- Closes each end of a servo motor's rotor and offers metal to drill away when the rotor is balanced.
- Two in a motor, 6,000 a year.
- Shaft seat: 21.96 mm, glued. At the front a 26 mm shaft shoulder stands 2.5 mm from the rotor's core, and the ring fills that gap.
- It lies against the core, 36 mm across, and against ten magnets that reach from 36 to 41.4 mm with poles that alternate.
- The finished rotor, 42 mm over its band, passes through a 43 mm stator bore; the ring must not be its largest part.
- Speed 3,000 rpm.

The ring touches magnets of alternating poles. Steel there would lead flux from one magnet to the next and past the stator, so the ring is 6061 aluminium, which also drills easily.

It is turned and parted from tube. The bore is 22 mm, which leaves 0.04 mm for glue, and the thickness is the 2.5 mm between core and shoulder.

The outside is 41 mm. That covers nearly the whole end of the magnets and stays below the 42 mm band, so the ring has 1 mm of room all round in the stator's bore, where the band has 0.5 mm. The front ring enters ahead of the band and can still touch if the rotor goes in askew, so the rotor must be guided in straight. It also puts balancing metal far out: a 5 mm hole at a radius of 16 mm, drilled 2 mm deep to the tip of its point, removes 0.05 g, or about 0.85 g mm. If that is too little, more holes are drilled beside it. None may go through the ring: the drill's point would run 1.5 mm into the core, and its edge, at a radius of 18.5 mm, would chip the magnets, which begin at 18 mm. No holes are made beforehand. All edges are broken by 0.3 mm.

The part in build123d (millimetres):

```python
"""Balance ring. Closes the rotor's stack at each end, and is drilled to balance it."""

from build123d import *

EDGE = 0.3  # broken edge
CORE_BORE = 22
BALANCE_RING = (CORE_BORE, 41, 2.5)


def half_section(outline):
    """The face in XZ that a turned outline encloses."""
    with BuildSketch(Plane.XZ) as section:
        Polygon(*[(d / 2, z) for d, z, *_ in outline], align=None)
        for d, z, corner in (p for p in outline if len(p) == 3 and p[2]):
            vertex = section.vertices().sort_by_distance((d / 2, z, 0))[0]
            chamfer(vertex, corner) if corner > 0 else fillet(vertex, -corner)
    return section.sketch


def ring_section(inside, outside, z0, z1, corner=0):
    return half_section([(inside, z0, corner), (outside, z0, corner), (outside, z1, corner), (inside, z1, corner)])


with BuildPart() as ring:
    revolve(ring_section(*BALANCE_RING[:2], 0, BALANCE_RING[2], EDGE), Axis.Z)

result = ring.part
```
